When the lid of a pressure chamber is pushed shut, a sprung hook on it snaps under a catch on the chamber's rim. Design the catch. Datum: the rim's face, on the lid's centre line, at the middle of the catch.

- Hook: 8 mm wide. Its barb points rearward, enters from the front and reaches to 0.5 mm ahead of the datum, with its upper face 6.85 mm above the rim. While closing, its ramp rides down the front upper edge.
- Hook's throat: 14 mm above the rim.
- Pull: at 0.35 bar the lid is lifted by 1,290 N, 144 mm from its hinge line; the hook is 275 mm from it.
- Rim: 12 mm thick, with holes for M5 x 20 screws from below at 12 mm to each side.
- A flush M8 sensor in the rim looks up at the hook from 7.5 mm ahead.
- Pocket in the closed lid: 37 mm wide, 10 mm front to back, ceiling 13.5 mm above the rim.
- Xylene, formalin, wax.
- Number needed: 400 a year.

The hook pulls with 1,290 x 144/275 = 675 N. A small arch takes that on two legs, with the screws pulling straight down beside the opening.

The arch is 34 mm wide, 12 mm high and 8 mm thick, which leaves 1.5 mm at each end and above it in the lid's pocket, and 1 mm front and rear. Its opening is 10 mm wide, 1 mm more than the hook on either side, and 7 mm high, so the barb slips under with 0.15 mm to spare and the lid hardly lifts before it is held.

Above the opening 5 mm of metal remain. Even with the whole pull at mid-span, the bending stress is 675 x 10/4 / (8 x 5²/6) = 51 MPa, about a quarter of the yield strength of stainless steel 304.

The profile is laser cut from 8 mm plate, then tapped M5; the screws reach 8 mm into it. Tumbling takes the burr off the edge on which the hook slides, and passivation keeps it from rusting.

The part in OpenSCAD (millimetres):

```openscad
// Keeper. An arch on the rim, screwed from below.

$fn = 96;
eps = 0.01;

SIDES = [-1, 1];

KEEPER = [34, 8, 12];
KEEPER_ARCH = [10, 7];
KEEPER_SCREWS = [for (s = SIDES) 12 * s];


module rod(d, z0, z1) {
    translate([0, 0, z0])
        cylinder(d = d, h = z1 - z0);
}

// An upright outline from z0 to z1, its two top corners rounded.
module round_top(width, z0, z1, radius) {
    hull() {
        translate([-width / 2, z0])
            square([width, z1 - radius - z0]);
        for (s = SIDES)
            translate([s * (width / 2 - radius), z1 - radius])
                circle(r = radius);
    }
}

module keeper_outline() {
    difference() {
        round_top(KEEPER[0], 0, KEEPER[2], 1.5);
        round_top(KEEPER_ARCH[0], -eps, KEEPER_ARCH[1], 0.8);
    }
}


difference() {
    rotate([90, 0, 0])
        linear_extrude(height = KEEPER[1], center = true)
            keeper_outline();
    for (x = KEEPER_SCREWS)
        translate([x, 0, 0])
            rod(5, -eps, KEEPER[2] + eps);
}
```
